A centrifuge's rotor pumps warm, sometimes moist air up through its lid. Inside the lid, this part leads that air to an outlet slot and keeps it out of the rest of the lid.

Datum: the rotor axis and the top of the lid's steel plate; x to the right, y rearwards.

- Inlets: five 22 mm holes at 147 mm radius, at 28, 39, 50, 61 and 72° from x.
- Outlet: a slot 80 × 10 mm, centred at (171, 192).
- Round the slot lies a 5 mm thick reinforcing plate, from x = 100 to 224 and y = 137 to 223.
- Screw ends stand up at (152, 216) and (168, 216), and a 9 mm post at (215, 215). Stay clear of them.
- The lid's cover is 27 mm above the plate.
- No pressure to speak of, but joints should not leak.
- 2,000 a year.

The lid's plate can form the floor of the duct, so this is only a hood, open below. It is moulded in PC-ABS V0 with 2 mm walls and bedded in silicone, which seals it and needs no screws.

Its outline widens round the five holes and narrows to the slot, ending 9 mm ahead of the hinge screws and 6 mm clear of the post. It is 20 mm high, leaving 7 mm below the cover.

The lower edge steps up 5.2 mm where it crosses the reinforcing plate, with 0.75 mm of clearance round the plate's edge for the silicone to fill. Above the plate, 13 mm of height remains for the air. The narrowest place is the slot itself: 800 mm² against 1,900 mm² of inlet holes.

Walls taper 3° and corners are rounded, so the hood leaves a simple two-part mould.

CAD program (FreeCAD, mm):

```python
"""Air duct. A hood on the lid's steel plate (z = 0), from the five inlet holes to the slot; it steps over the reinforcing plate (CORNER).

The rotor axis stands at x = 0, y = 13 here, so every y is 13 more than from the brief's datum.
"""

import math

import FreeCAD as App
import Part
from FreeCAD import Vector

DUCT, DUCT_H, DUCT_T = [(128, 60), (150, 68), (219, 190), (219, 217), (122, 217), (28, 169), (28, 134)], 20, 2
DUCT_R = 7
PLATE_T = 5
CORNER = (124, 86)
CORNER_AT = (162, 193)
TAPER = math.tan(math.radians(3))


def duct_outline(inset, z):
    """The duct's outline with rounded corners, moved in by inset, at height z."""
    points = [Vector(x, y, z) for x, y in DUCT]
    normals = []
    for i, p in enumerate(points):
        d = points[(i + 1) % len(points)] - p
        normals.append(Vector(d.y, -d.x, 0).normalize())  # outward

    r = DUCT_R - inset
    arcs = []
    for i, p in enumerate(points):
        n0, n1 = normals[i - 1], normals[i]
        centre = p - (n0 + n1) * (DUCT_R / (1 + n0.dot(n1)))
        middle = (n0 + n1).normalize()
        arcs.append((centre + n0 * r, centre + middle * r, centre + n1 * r))

    edges = []
    for i, (start, middle, end) in enumerate(arcs):
        edges.append(Part.Arc(start, middle, end).toShape())
        edges.append(Part.LineSegment(end, arcs[(i + 1) % len(arcs)][0]).toShape())
    return Part.Wire(edges)


def duct_body(inset=0):
    height = DUCT_H - inset
    body = Part.makeLoft([duct_outline(inset, 0), duct_outline(inset + height * TAPER, height)], True, True)
    top = [e for e in body.Edges if e.CenterOfMass.z > height - 0.01]
    return body.makeFillet(3.5 - inset, top)


def plate_outline(inset, z):
    x, y = CORNER_AT
    dx = (CORNER[0] + 1.5) / 2 - inset
    dy = (CORNER[1] + 1.5) / 2 - inset
    return Part.makePolygon([
        Vector(x - dx, y - dy, z),
        Vector(x + dx, y - dy, z),
        Vector(x + dx, y + dy, z),
        Vector(x - dx, y + dy, z),
        Vector(x - dx, y - dy, z),
    ])


duct = duct_body().cut(duct_body(DUCT_T))
plate_h = PLATE_T + 0.2
plate = Part.makeLoft([plate_outline(0, 0), plate_outline(plate_h * TAPER, plate_h)], True, True)
duct = duct.cut(plate)

result = duct.removeSplitter()
Part.show(result)
```
